- One on each side of a drone's slide-in battery: it clicks behind the body's rear wall and is pressed in by finger to release. 40,000 a year.
- Datum: the pack's middle in width and height, and 31 mm behind its front end; x outward, y toward the tail, z up. The pack goes in toward -y.
- Case wall: x 17.8 to 19, with openings at y 52.8 to 56.1 (z ±2.1) and y 62.7 to 69.3 (z ±4.6).
- The body's opening ends at x 19.4; the wall to catch has its inner face at y 56.2.
- Travel 1.8, ending on case ribs at x 14.45, y 55 and 69.
- Spring: 3.8 outside, 3.0 inside, from x 8.0 to 19.7 at y 66, z 0; 3.4 N. A 2.7 hole in the spring's rib, x 6.8 to 8, can guide the part.
- The 190 g pack pulls with four times its weight in a hard landing.

The latch has to slide for years without grease, so it is acetal. It is moulded along its travel, and every face can be drawn that way.

A plate 1.4 mm thick lies behind the case wall and keeps the latch in. Its hook reaches x 20.6, which is 1.2 mm behind the body's wall; pressed in by 1.8 mm, it is clear. The front of the hook is a ramp, so the pack pushes its own latches in. The back is square and holds. A landing puts 0.19 x 9.81 x 4 / 2 = 3.7 N on each hook, whose root is 3 x 4 mm.

The grip stands 2.1 mm proud of the case, so it can still be felt when pressed. It is hollow and takes the spring's outer end. A stem, 2.5 mm at its tip, runs through the spring into the guide hole. The finger presses about 12 mm behind the hook, and the stem keeps the plate from tilting.

The model, in CadQuery:

```python
"""Battery latch."""

import math
import cadquery as cq

DRAFT = 1.0
DEEP_DRAFT = 0.6  # grip and stem
HOOK_Y, HOOK_HALF, HOOK_TIP = (52.9, 55.95), 2.0, 20.6
GRIP_Y, GRIP_HALF, GRIP_TIP = (62.8, 69.2), 4.5, 21.1
LATCH_X = (16.3, 17.7)
LATCH_STEM = (2.5, 5.5)
GRIP_FLOOR = GRIP_TIP - 1.4
LATCH_SPRING_Y = sum(GRIP_Y) / 2


def slope(degrees):
    return math.tan(math.radians(degrees))


def prism(y0, y1, half, r, x0, x1, draft=0.0):
    """Extrudes a rounded rectangle from x0 to x1; it narrows on the way by the draft."""
    return (
        cq.Workplane("YZ", origin=(x0, (y0 + y1) / 2, 0))
        .sketch()
        .rect(y1 - y0, 2 * half)
        .vertices()
        .fillet(r)
        .finalize()
        .extrude(x1 - x0, taper=draft)
    )


def grip_pocket():
    """The hollow behind a latch's grip, where the spring lies."""
    return prism(GRIP_Y[0] + 1.1, GRIP_Y[1] - 1.1, GRIP_HALF - 1.1, 0.5, back, GRIP_FLOOR, DRAFT)


back, face = LATCH_X
plate = prism(HOOK_Y[0] - 0.6, GRIP_Y[1] + 0.5, GRIP_HALF + 1, 0.8, back, face)
hook = (
    cq.Workplane("XY")
    .polyline([
        (face, HOOK_Y[0]),
        (HOOK_TIP - 1.7, HOOK_Y[0]),
        (HOOK_TIP, HOOK_Y[1] - 0.4),
        (HOOK_TIP, HOOK_Y[1]),
        (face, HOOK_Y[1]),
    ])
    .close()
    .extrude(HOOK_HALF, both=True)
)
grip = prism(*GRIP_Y, GRIP_HALF, 0.8, face, GRIP_TIP, DEEP_DRAFT)

stem_length = GRIP_FLOOR - LATCH_STEM[1]
stem = cq.Solid.makeCone(
    LATCH_STEM[0] / 2,
    LATCH_STEM[0] / 2 + stem_length * slope(DEEP_DRAFT),
    stem_length,
    pnt=cq.Vector(LATCH_STEM[1], LATCH_SPRING_Y, 0),
    dir=cq.Vector(1, 0, 0),
)

latch = (
    plate.union(hook)
    .union(grip)
    .faces(">X")
    .edges()
    .fillet(0.6)
    .cut(grip_pocket())
    .union(cq.Workplane(obj=stem))
)

result = latch
```
